Please draw the floor of the electronics bay. The craft lands on it, at up to 0.65 kg, on grass or gravel, so nothing may stick out below. It comes off for repairs in the bay.

Positions from the craft's centre, nose to -y, in mm:
- M3 screws from below into two camera cheeks at (±15.5, -31.5) and two tail posts at (±15.5, 58.5). Cheeks and posts are 6 thick.
- Ahead of y = -39.4 the cheeks reach down to the floor's underside, so the floor must end there.
- The side plates' outer faces are at x = ±18.5. Each is 1 thick and has a tab from y = 5.5 to 20.5 that drops into the floor's edge and must be located by it.
- A tail board stands in grooves that open at the posts' feet, near y = 57; the floor keeps it in.

The boards above give off heat. 1,000 a year.

The floor carries only landings, so phenolic laminate will do, and it cannot short the boards above it. The thickness comes from the screws: a flush M3 head needs a countersink 1.4 mm deep, and 2 mm sheet leaves 0.6 under it.

The plate is 37 mm wide along the side plates and flares to 41 mm round the cheeks and posts. The front edge stops 0.1 mm short of the cheeks' step. A notch 15.2 mm long and 1 mm deep in each flank takes a side plate's tab with 0.1 mm play at either end. Its inner corners are relieved by 0.8 mm, because a round cutter cannot leave them square. The tail runs past the posts' feet and so shuts the board's grooves.

Vents at front and rear let air to the boards and save weight. It is routed underside up, so countersinks and edge break are cut in one clamping.

The part in FreeCAD (millimetres):

```python
"""Bottom plate."""

import math

import FreeCAD as App
import Part
from FreeCAD import Vector

BOTTOM_T = 2
SIDE_T = 1
BODY_X = 18.5  # half width over the cheeks, posts and side plates
POST_T = 6  # cheek rims and tail posts
POST_X = BODY_X - POST_T / 2
M3_CLEAR = 3.2
SINK_D = 6  # head of a DIN 7991 M3 screw
EDGE = 0.3
RELIEF_R = 0.8  # least inside radius
PLAY = 0.1
CAGE_STEP_Y = -39.4
CAGE_SCREW_Y = -31.5
TAIL_FOOT_Y = 58.5
PLATE_X = 20.5
BOTTOM_HALF = [(8, -36, 3), (10.5, CAGE_STEP_Y + PLAY, 1.5), (PLATE_X, CAGE_STEP_Y + PLAY, 2.5), (PLATE_X, -25.5, 3),
               (BODY_X, -22.5, 3), (BODY_X, 49, 2), (PLATE_X, 51.5, 2), (PLATE_X, 64.3, 4), (10, 64.3, 3), (7, 66.3, 3)]
FRONT_VENT = [(9, -21.5, 1.5), (10.5, -16.5, 1), (3, -18.3, 1), (5.8, -9, 6), (4, -0.5, 0.8), (1.3, -7.5, 1)]
REAR_VENT = [(2.2, 11.5, 1), (2.6, 17, 6), (7.5, 23, 2), (7, 27, 1.5)]
TAIL_SLOT = (4, 61.5, 4.5, 2.4)
TAB_Y0, TAB_Y1 = 5.5, 20.5  # the side plate's tab in the bottom plate's edge
SIDES = (1, -1)


def line(a, b):
    return Part.LineSegment(a, b).toShape()


def arc(a, b, c):
    return Part.Arc(a, b, c).toShape()


def outline(corners):
    """A face within straight sides and rounded corners."""
    points = [Vector(x, y, 0) for x, y, r in corners]
    arcs = []
    for i, p in enumerate(points):
        r = corners[i][2]
        u = (points[i - 1] - p).normalize()
        v = (points[(i + 1) % len(points)] - p).normalize()
        half_angle = u.getAngle(v) / 2
        length = r / math.tan(half_angle)
        middle = (u + v).normalize() * (r / math.sin(half_angle) - r)
        arcs.append((p + u * length, p + middle, p + v * length))
    edges = []
    for i, points_on_arc in enumerate(arcs):
        edges.append(line(arcs[i - 1][2], points_on_arc[0]))
        edges.append(arc(*points_on_arc))
    return Part.Face(Part.Wire(edges))


def both_sides(half):
    return half + [(-x, y, r) for x, y, r in reversed(half) if x]


def pair(x, y):
    return [(x, y), (-x, y)]


BOTTOM_SINKS = pair(POST_X, CAGE_SCREW_Y) + pair(POST_X, TAIL_FOOT_Y)


def bottom_outline():
    return outline(both_sides(BOTTOM_HALF))


def slot(x, y, length, width):
    """A face with round ends, long along y."""
    r = width / 2
    h = length / 2 - r
    a, b = Vector(x + r, y - h, 0), Vector(x + r, y + h, 0)
    c, d = Vector(x - r, y + h, 0), Vector(x - r, y - h, 0)
    return Part.Face(Part.Wire([
        line(a, b),
        arc(b, Vector(x, y + length / 2, 0), c),
        line(c, d),
        arc(d, Vector(x, y - length / 2, 0), a),
    ]))


def notch(side):
    """A notch for a side plate's tab; its corners are relieved."""
    y0, y1 = TAB_Y0 - PLAY, TAB_Y1 + PLAY
    x_in = side * (BODY_X - SIDE_T)
    x_out = side * (BODY_X + SIDE_T)
    x_relief = side * (BODY_X - SIDE_T - RELIEF_R)
    a, b = Vector(x_out, y0, 0), Vector(x_in, y0, 0)
    c, d = Vector(x_in, y0 + 2 * RELIEF_R, 0), Vector(x_in, y1 - 2 * RELIEF_R, 0)
    e, f = Vector(x_in, y1, 0), Vector(x_out, y1, 0)
    return Part.Face(Part.Wire([
        line(a, b),
        arc(b, Vector(x_relief, y0 + RELIEF_R, 0), c),
        line(c, d),
        arc(d, Vector(x_relief, y1 - RELIEF_R, 0), e),
        line(e, f),
        line(f, a),
    ]))


plate = bottom_outline().extrude(Vector(0, 0, BOTTOM_T))
plate = plate.makeChamfer(EDGE, [e for e in plate.Edges if e.BoundBox.ZMax < BOTTOM_T / 2])

openings = [outline(both_sides(FRONT_VENT)), outline(both_sides(REAR_VENT))]
openings += [slot(x, y, *TAIL_SLOT[2:]) for x, y in pair(*TAIL_SLOT[:2])]
openings += [notch(side) for side in SIDES]
for face in openings:
    plate = plate.cut(face.extrude(Vector(0, 0, BOTTOM_T)))

sink_depth = (SINK_D - M3_CLEAR) / 2  # 90 degree countersink
for x, y in BOTTOM_SINKS:
    plate = plate.cut(Part.makeCylinder(M3_CLEAR / 2, BOTTOM_T, Vector(x, y, 0)))
    plate = plate.cut(Part.makeCone(SINK_D / 2, M3_CLEAR / 2, sink_depth, Vector(x, y, 0)))

result = plate
Part.show(result)
```
